- Holds a robot's cable harness clear of the elbow, where it crosses from one arm link to the next.
- Datum: mounting face z = 0, z pointing away from the elbow. Two M8 screws at (−16, 44) and (22, 44).
- The harness, 42 mm thick, arrives along x at y 20, z 197. It then turns towards the mounting face at x −19, y 14.
- A loop clip grips it there at z 147. The clip's tab is flat, with an M6 screw at x −54, and bears at y = −10.
- A 10 mm plastic rubbing pad must lie outboard of the harness, its back at z 228, from x −124 to −8. It has M4 threads at (−112, 14), (−90, 46), (−44, 20) and (−22, 20).
- At the end of the elbow's travel, the other arm link swings in under the pad from the −x side. It reaches up to z 165, and at y −15 as far as x −75. The part must stay clear of it.
- Load: 2.5 kg of harness at 30 m/s², 75 N in any direction, at the pad.
- Constant motion, indoors. 800 yearly.

The pad lies parallel to the mounting face and the clip's tab square to both, so one folded sheet can serve all three. A foot of 78 x 60 takes the two M8 screws. An upright flange rises from it and carries the clip. Up to z 165 it keeps to x −64, 11 mm short of the swinging arm link, and only above that does it spread to the shelf's width. At its top a shelf of 116 x 60 folds over the harness and backs the pad, with four M4 clearance holes.

A third flange, 73 long and tapering from 48 to 24, folds in beside the harness. It stands about 10 mm from it and fences it on that side.

Take the upright's bend first. 75 N at the pad, about 205 mm above it, gives 15.4 N m. On 78 x 4.76² / 6 = 295 mm³ that is 52 MPa. The weak line is the foot's, through its two screw holes. It lies about 220 mm below the pad and takes 16.5 N m on (78 − 2 x 9) x 4.76² / 6 = 227 mm³, which is 73 MPa. Even doubled at a hole's edge, that is low enough for endless shaking in S355.

The blank is laser-cut and bent at a 10 mm radius. Tumbling takes off the edges before powder coating, as cables run close by.

The part in CadQuery (millimetres):

```python
"""Outrigger."""

import math
import cadquery as cq

CLEAR = {4: 4.5, 6: 6.6, 8: 9}
HEAVY_T = 4.76
BEND_R = 10

OUTRIGGER_BOLTS = [(-16, 44), (22, 44)]
SHIELD = [(116, 60, 10), (76, 60, 20), (30, 40, 20), (0, 40, 10)]
SHIELD_BOLTS = [(104, 14), (82, 46), (36, 20), (14, 20)]
OUTRIGGER_CLIP = (96, 132)


def sketch(points, holes=(), d=0):
    """A face through points (x, y) or (x, y, corner radius), with holes of diameter d."""
    face = cq.Sketch().polygon([p[:2] for p in points + points[:1]])
    for x, y, r in (p for p in points if len(p) > 2):
        corner = cq.selectors.NearestToPointSelector((x, y, 0))
        face = face.reset().vertices(corner).fillet(r)
    face = face.reset()
    if holes:
        face = face.push(holes).circle(d / 2, mode="s").reset()
    return face


def sheet(plane, face):
    return cq.Workplane(plane).placeSketch(face).extrude(HEAVY_T)


def fold(parent, a, b):
    """The bend up from the edge a-b of a sheet, and the plane of the flange behind it."""
    axis = HEAVY_T + BEND_R
    start, end = parent.toWorldCoords(b), parent.toWorldCoords(a)
    hinge = cq.Plane(start, end - start, parent.zDir)
    bend = (
        cq.Workplane(cq.Plane(start, hinge.xDir, hinge.yDir * -1))
        .rect(math.dist(a, b), HEAVY_T, centered=False)
        .revolve(90, (0, axis, 0), (1, axis, 0))
    )
    return bend, cq.Plane(hinge.toWorldCoords((0, axis, axis)), hinge.xDir, hinge.yDir * -1)


# foot
foot_plane = cq.Plane.named("XY")
foot = sheet(
    foot_plane,
    sketch([(-36, 0), (42, 0), (42, 60, 8), (-36, 60, 8)], OUTRIGGER_BOLTS, CLEAR[8]),
)

# upright web
web_bend, web_plane = fold(foot_plane, (-36, 0), (42, 0))
web = sheet(
    web_plane,
    sketch(
        [
            (0, 0), (78, 0), (78, 20, 20), (106, 104, 20), (106, 158, 8),
            (166, 170, 6), (166, 203), (50, 203), (50, 197), (46, 193),
            (40, 193), (40, 120), (40, 100), (0, 44, 20),
        ],
        [OUTRIGGER_CLIP],
        CLEAR[6],
    ),
)

# shield flange
shield_bend, shield_plane = fold(web_plane, (166, 203), (50, 203))
shield = sheet(
    shield_plane,
    sketch([(0, 0), (SHIELD[0][0], 0), *SHIELD], SHIELD_BOLTS, CLEAR[4]),
)

# side flange
side_bend, side_plane = fold(web_plane, (40, 193), (40, 120))
side = sheet(side_plane, sketch([(0, 0), (73, 0), (73, 48, 8), (0, 24, 8)]))

result = (
    foot.union(web_bend)
    .union(web)
    .union(shield_bend)
    .union(shield)
    .union(side_bend)
    .union(side)
)
```
